Design the sheet from which a servo motor's stator is stacked. About 4.6 million are needed a year.

An eight-pole rotor, 38.9 mm over its bandage, turns inside it at up to 7,500 rpm. During assembly a ball bearing 40 mm across must pass through the bore. Outside, the stack is shrunk into an aluminium housing bored to 72 mm, which is afterwards staked to stop the stack from turning or creeping.

The sheet carries twelve coils, one on each tooth. Each has 46 turns of 0.63 mm wire, about 0.7 mm over its enamel, laid by a 1.6 mm needle that enters through the slot mouths. Film 0.25 mm thick lines the slots. The stack must line up in a fixture without welding. Losses matter, since the motor has no fan.

Four pole pairs at 125 turns a second give 500 Hz. Eddy loss grows with the square of thickness, so 0.5 mm sheet would have about twice that of 0.35 mm. I take M270-35A, stamped in a progressive die from strip with bonding varnish, which joins the stack without shorting the sheets.

The bore is 40.2 mm, so the bearing passes with 0.1 mm all round and the rotor has a 0.65 mm air gap. The outside is 72.1 mm, for 0.1 mm of shrink.

Teeth are 5.5 mm wide with parallel sides. The yoke is 3.2 mm at its thinnest, behind the slot, more than the half tooth width whose flux it carries. Slot mouths of 2.4 mm admit the needle with room for the film's edges.

Four half-round grooves of 1 mm radius in the outside line the sheets up and later take the stakes. They sit behind teeth, away from the yoke's thinnest places.

The part in build123d (millimetres):

```python
"""Stator lamination."""

import math
from build123d import *

STATOR_D = 72
SHEET_T = 0.35
SHRINK = 0.1  # larger than the bore of the housing, which is heated to take it
SLOTS = 12
BORE_D = 40.2  # lets the front bearing pass
TOOTH_W, TIP_U, YOKE_U = 5.5, 21.5, 32  # _U: from the axis, along the middle of a tooth
MOUTH_W, SLOT_R, APEX_R = 2.4, 0.8, 7
CLEATS, CLEAT_D = 4, 2  # grooves that line the sheets up in the stacking fixture, and take the stakes
HALF_PITCH = 180 / SLOTS


def slot_corners(inset=0):
    """A slot that lies along X, from its mouth round one side to its apex, as (x, y, fillet)."""
    c, s = math.cos(math.radians(HALF_PITCH)), math.sin(math.radians(HALF_PITCH))
    tip, yoke, side = TIP_U + inset, YOKE_U - inset, TOOTH_W / 2 + inset
    return [(tip / c, 0, 0), *((u * c + side * s, side * c - u * s, SLOT_R - inset) for u in (tip, yoke)), (yoke / c, 0, APEX_R - inset)]


def slot_section(inset=0):
    half = slot_corners(inset)
    corners = half + [(x, -y, r) for x, y, r in half[2:0:-1]]
    with BuildSketch() as section:
        Polygon(*[c[:2] for c in corners], align=None)
        for x, y, r in corners[1:]:
            fillet(section.vertices().sort_by_distance((x, y))[0], r)
    return section.sketch


with BuildPart() as sheet:
    with BuildSketch():
        Circle((STATOR_D + SHRINK) / 2)
        Circle(BORE_D / 2, mode=Mode.SUBTRACT)
        with PolarLocations(0, SLOTS, HALF_PITCH):
            add(slot_section(), mode=Mode.SUBTRACT)
        with PolarLocations(TIP_U, SLOTS, HALF_PITCH):
            Rectangle(2 * MOUTH_W, MOUTH_W, mode=Mode.SUBTRACT)
        with PolarLocations(STATOR_D / 2, CLEATS):
            Circle(CLEAT_D / 2, mode=Mode.SUBTRACT)
    extrude(amount=SHEET_T)

result = sheet.part
```
